Two of a small quadcopter's four rotors turn anticlockwise as seen from above. This is their propeller; 200,000 a year are needed. Heights are from the floor, on the motor axis.

- Shaft: plain, 1 mm across, ending at z = 34.3. The fixed collar below it reaches z = 30.5.
- Thrust: at least 0.24 N for hover and 0.41 N at full throttle, about 19,400 rpm.
- Torque: the motor is rated at 1.3 N mm, near 14,800 rpm.
- Beyond 29 mm from the axis the blades pass over the craft's body, whose top is at z = 33.
- With the craft folded, two propellers lie parallel at the same height, their axes 12.6 mm apart sideways. Keep each blade within 6 mm of its centre line. The front arm's propeller then lies over higher parts of the body: their top is at z = 34 from about 15 mm out under its rearward blade, and rises to z = 35 under the tip of its forward blade.
- It must go on and come off without tools, and survive light touches on furniture.

A plain shaft leaves friction to carry the torque, so the bore is 0.97 mm for a press fit on 1 mm. It grips over 3.1 mm above its lead-in. The hub starts at z = 30.9, 0.4 mm clear of the collar.

I choose two blades and a diameter of 76 mm. Two blades can lie fore and aft when the craft is folded. Their edges reach at most 4.8 mm from the centre line, so neighbours pass. In flight they stay above z = 35 over the body. Folded, the trailing edge comes closest to it about 16 mm out, at z = 34.6, and clears it by 0.6 mm.

The chord is about 9 mm at mid-span. Blade angle falls from about 23° at 7.5 mm radius to 7.5° at the tip, because the tip moves faster through the air. Thrust is estimated at 0.44 N at full throttle and must be tested.

PA6 bends where a brittle plastic would chip. The blades are mostly about 0.8 mm thick with a 0.2 mm trailing edge, and the section stays full past mid-chord so that the melt reaches that edge in the injection mould.

The part in CadQuery (millimetres):

```python
"""Anticlockwise propeller."""

import math
import cadquery as cq

MOTOR_TOP = 29.3
SHAFT_OUT = 5
HUB_R, HUB_BOTTOM, HUB_TOP, HUB_BORE = 2.8, 30.9, 40.1, 0.97  # the bore, for a 1 mm shaft
BLADE = [(1.4, 1.9, 37.1, -1.9, 34.2, 2.8), (4, 2.6, 37.1, -2.4, 34.3, 1.45), (7.5, 3.4, 37.1, -3.0, 34.4, 1.05), (13.6, 4.4, 36.9, -3.8, 34.6, 0.85), (19.7, 4.8, 36.7, -4.1, 34.8, 0.8),
         (25.8, 4.5, 36.6, -3.9, 35.1, 0.8), (31.9, 3.6, 36.5, -3.3, 35.4, 0.8), (36, 2.7, 36.4, -2.6, 35.6, 0.75), (38, 1.9, 36.3, -1.9, 35.8, 0.75)]
AEROFOIL = [(0, 0), (0.02, 0.55), (0.1, 0.9), (0.3, 1), (0.6, 0.97), (0.85, 0.62), (1, 0)]  # share of the chord, share of the thickness
BLADE_EDGE, CAMBER = 0.2, 0.04  # the trailing edge's land, and the camber as a share of the chord


def camber_point(row, share):
    """On the middle line of one section, so far along its chord."""
    radius, lead_y, lead_z, trail_y, trail_z = row[:5]
    lead, trail = cq.Vector(radius, lead_y, lead_z), cq.Vector(radius, trail_y, trail_z)
    return lead + (trail - lead) * share + cq.Vector(0, 0, 4 * CAMBER * (lead_y - trail_y) * share * (1 - share))


def blade_section(row):
    """A round nose and a thin trailing edge; it stays full to behind the middle, so that the melt reaches that edge."""
    sides = []
    for way in (1, -1):
        points = [camber_point(row, share) + cq.Vector(0, 0, way * (full * (row[-1] - share * BLADE_EDGE) + share * BLADE_EDGE) / 2) for share, full in AEROFOIL]
        tangents = [cq.Vector(0, 0, way * 1.5 * row[-1]), (points[-1] - points[-2]) * 10]
        sides.append(cq.Edge.makeSpline(points, tangents=tangents, parameters=[math.sqrt(share) for share, _ in AEROFOIL], scale=False))
    return cq.Wire.assembleEdges([*sides, cq.Edge.makeLine(sides[0].endPoint(), sides[1].endPoint())])


def make_anticlockwise_propeller():
    waist, end = (BLADE[0][2] + BLADE[0][4]) / 2, MOTOR_TOP + SHAFT_OUT

    # the hub's top edge is rounded into a dome, tangent to the side and the top
    top_r, dome_r = HUB_R - 0.05, HUB_R - 0.15
    lean = math.atan2(HUB_R - top_r, HUB_TOP - waist)
    leg = dome_r / math.tan((math.pi / 2 + lean) / 2)
    hub = (
        cq.Workplane("YZ")
        .moveTo(0, HUB_BOTTOM)
        .lineTo(HUB_R - 0.08, HUB_BOTTOM)
        .lineTo(HUB_R, waist)
        .lineTo(top_r + leg * math.sin(lean), HUB_TOP - leg * math.cos(lean))
        .tangentArcPoint((top_r - leg, HUB_TOP), relative=False)
        .lineTo(0, HUB_TOP)
        .close()
        .revolve(360, (0, 0), (0, 1))
    )

    blade = cq.Workplane(obj=cq.Solid.makeLoft([blade_section(row) for row in BLADE]))

    bore = (
        cq.Workplane("XZ")
        .polyline([(0, HUB_BOTTOM), (HUB_BORE / 2 + 0.3, HUB_BOTTOM), (HUB_BORE / 2, HUB_BOTTOM + 0.3), (HUB_BORE / 2, end), (0, end)])
        .close()
        .revolve(360, (0, 0), (0, 1))
    )

    return hub.union(blade).union(blade.rotate((0, 0, 0), (0, 0, 1), 180)).cut(bore)


result = make_anticlockwise_propeller()
```
